- Side wall of a mower deck: it keeps stones and fingers from the blade.
- Datum: blade axis and the deck's top face. Blade circle 550 mm, its underside 75 mm down.
- The deck is 4 mm plate, flat from 345 behind to 325 ahead, then falls at 20° to a turned-down lip whose inner face is at 366. Its side edges can follow the skirt.
- Fixed legs stand 285 mm from the centre line. As the deck moves, they come within 96 mm behind and 93 mm ahead of the axis. Between them there is room out to 298 mm.
- A cross wall joins it 290 mm behind. A 6 mm rod for chain guards crosses 318 behind, 3 mm above the top face, and needs an end support.
- Stones arrive at up to 81 m/s; the tail must clear rising ground.
- 500 a year.

The blade's tip is at 275 mm. With 8 mm of clearance and 3 mm of steel, the outside comes to 286, and the legs begin at 285, so a straight wall would hit them. I fold the sheet instead: 286 mm out for 77 mm either side of the axis, then in at 30° to 250. At their closest the legs are cleared by 7 mm.

It is 3 mm S235, laser-cut, with four 30° bends, and welds to the plate's underside. The lower edge lies 85 mm down, 10 mm below the blade. The top edge is trimmed at the front to follow the falling nose.

Behind the cross wall it no longer guards the blade, so the lower corner is cut back by 45 x 60 mm to clear the ground. An ear on the top edge passes up beside the plate with a 6.6 mm hole for the chain rod. Stone impact is to be tested.

The part in build123d (millimetres):

```python
"""Left skirt."""

from math import acos, atan2, cos, degrees, hypot, radians, sin, tan
from build123d import *

SKIRT_T = 3
PLATE = 4
DECK_HALF, BULGE_HALF, BULGE_L, BULGE_ANGLE = 250, 286, 77, 30  # room for the 550 blade
DECK_REAR = -345
DECK_KNEE = 325
DECK_NOSE = 370
DECK_SLOPE = 20
SKIRT_H = 85
SKIRT_HEEL = (45, 60)  # behind the rear wall the skirts are cut back to clear the ground
DECK_IN = DECK_HALF - SKIRT_T
CHAIN_ROD_D = 6
CHAIN_Y = -318
CHAIN_Z = CHAIN_ROD_D / 2
CHAIN_EAR_R = 10
UP = (0, 0, 1)


def polar(r, angle, about=(0, 0)):
    return (about[0] + r * cos(radians(angle)), about[1] + r * sin(radians(angle)))


def around(*circles):
    """The face that a band encloses round circles (x, y, r), listed anticlockwise."""
    pairs = list(zip(circles, circles[1:] + circles[:1]))
    leave = [degrees(atan2(b[1] - a[1], b[0] - a[0]) - acos((a[2] - b[2]) / hypot(b[0] - a[0], b[1] - a[1]))) for a, b in pairs]
    with BuildSketch(mode=Mode.PRIVATE) as sketch:
        with BuildLine():
            for (a, b), first, last in zip(pairs, leave, leave[1:] + leave[:1]):
                Line(polar(a[2], first, a), polar(b[2], first, b))
                CenterArc(b[:2], b[2], first, (last - first) % 360)
        make_face()
    return sketch.sketch


def folded(points, t, radii=None):
    """The section of a folded sheet that lies to the left of points; inside radii are t unless given."""
    ways = [degrees(atan2(b[1] - a[1], b[0] - a[0])) for a, b in zip(points, points[1:])]
    turns = [(b - a + 180) % 360 - 180 for a, b in zip(ways, ways[1:])]
    radii = radii or [t] * len(turns)
    other = [polar(t / cos(radians(turn / 2)), way + 90 + turn / 2, p) for p, way, turn in zip(points, ways[:1] + ways, [0, *turns, 0])]
    with BuildSketch(mode=Mode.PRIVATE) as sketch:
        with BuildLine():
            for line, outer in ((points, 1), (other, -1)):
                last = line[0]
                for corner, way, turn, inside in zip(line[1:], ways, turns, radii):
                    r = inside + t * (turn * outer > 0)
                    start, end = (polar(k * r * tan(radians(abs(turn) / 2)), a, corner) for k, a in ((-1, way), (1, way + turn)))
                    Line(last, start)
                    TangentArc(start, end, tangent=polar(1, way))
                    last = end
                Line(last, line[-1])
            Line(points[0], other[0])
            Line(points[-1], other[-1])
        make_face()
    return sketch.sketch


def outline(points, r=0):
    """A polygon with its corners rounded."""
    clockwise = sum(a[0] * b[1] - a[1] * b[0] for a, b in zip(points, points[1:] + points[:1])) < 0
    with BuildSketch(mode=Mode.PRIVATE) as sketch:
        Polygon(*(points[::-1] if clockwise else points), align=None)
        if r:
            fillet(sketch.vertices(), r)
    return sketch.sketch


def holes(d, places, on=Plane.XY, span=(-20, 20)):
    extrude([on * Pos(p[0], p[1], span[0]) * Face(Wire.make_circle(d / 2)) for p in places], span[1] - span[0], dir=on.z_dir, mode=Mode.SUBTRACT)


BULGE_RUN = (BULGE_HALF - DECK_HALF) / tan(radians(BULGE_ANGLE))
DECK_SIDE = [(DECK_HALF, DECK_REAR), (DECK_HALF, -BULGE_L - BULGE_RUN), (BULGE_HALF, -BULGE_L), (BULGE_HALF, BULGE_L), (DECK_HALF, BULGE_L + BULGE_RUN)]
side = -1

front = DECK_NOSE - PLATE - 6
knee = DECK_KNEE - PLATE * tan(radians(DECK_SLOPE / 2)) - 1
with BuildPart() as part:
    extrude(Pos(0, 0, -SKIRT_H) * folded(DECK_SIDE + [(DECK_HALF, front)], SKIRT_T), SKIRT_H - PLATE, dir=UP)
    extrude(Plane.YZ * outline([(knee, -PLATE), (front, -PLATE - (front - knee) * tan(radians(DECK_SLOPE))), (front, -PLATE)]), BULGE_HALF, dir=(1, 0, 0), mode=Mode.SUBTRACT)
    extrude(Plane.YZ * outline([(DECK_REAR, SKIRT_HEEL[1] - SKIRT_H), (DECK_REAR, -SKIRT_H), (DECK_REAR + SKIRT_HEEL[0], -SKIRT_H)]), BULGE_HALF, dir=(1, 0, 0), mode=Mode.SUBTRACT)
    extrude(Plane.YZ.offset(DECK_IN) * around((CHAIN_Y, CHAIN_Z, CHAIN_EAR_R), (CHAIN_Y, -2 * CHAIN_EAR_R, CHAIN_EAR_R)), SKIRT_T, dir=(1, 0, 0))
    holes(CHAIN_ROD_D + 0.6, [(CHAIN_Y, CHAIN_Z)], Plane.YZ.offset(DECK_HALF))
    if side < 0:
        mirror(about=Plane.YZ, mode=Mode.REPLACE)

result = part.part
```
